- Sits between a drum gear and the shaft's end bearing, so that an end screw can clamp the gear against the bearing's inner ring.
- Shaft: 20.01 mm, stepping down to the gear's 18 mm seat 6.5 mm from the bearing.
- Bearing 6204: inner ring 20 mm in bore, its face about 28.6 mm across.
- Gear face: 7 mm from that ring.
- The housing round it is open to 42 mm.
- Load: the clamping force of one M5 screw, about 5 kN. A key takes the torque. It turns with the shaft at up to 133 rpm.
- Needed: 500 a year, for use indoors.

This ring only has to carry 5 kN squarely from gear to bearing, so it is turned from free-cutting steel bar and zinc plated.

Its length is 7 mm. The shaft's step ends 0.5 mm short of the gear, so the screw always closes on the ring and never on the step.

The outside is 26 mm. That stays on the inner ring's 28.6 mm face and can't rub the seal or the standing outer ring. The bore is 20.2 mm, which slides over the ground bearing seat without marking it.

The section left is π/4 × (26² − 20.2²) = 210 mm², so the clamping stress is about 24 MPa. Small chamfers on the outer edges keep burrs off the two faces there. The bore's edges are drawn sharp, and a burr on one would hold the ring off the gear's face, so both must be broken by about 0.2 mm as the ring is turned.

CAD program (CadQuery, mm):

```python
"""Gear spacer."""

import cadquery as cq

B6204 = (20, 47, 14)
LEAD = 0.5  # lead-in chamfer
HALF = 115
GEAR_X = 127
SEAT_END = 5

# the drum gear is clamped through it to the bearing's inner ring
bore = B6204[0] + 0.2

result = (
    cq.Workplane("XY")
    .circle(26 / 2)
    .extrude(GEAR_X - HALF - SEAT_END)
    .faces("<Z or >Z")
    .edges()
    .chamfer(LEAD)
    .faces(">Z")
    .workplane()
    .hole(bore)
)
```
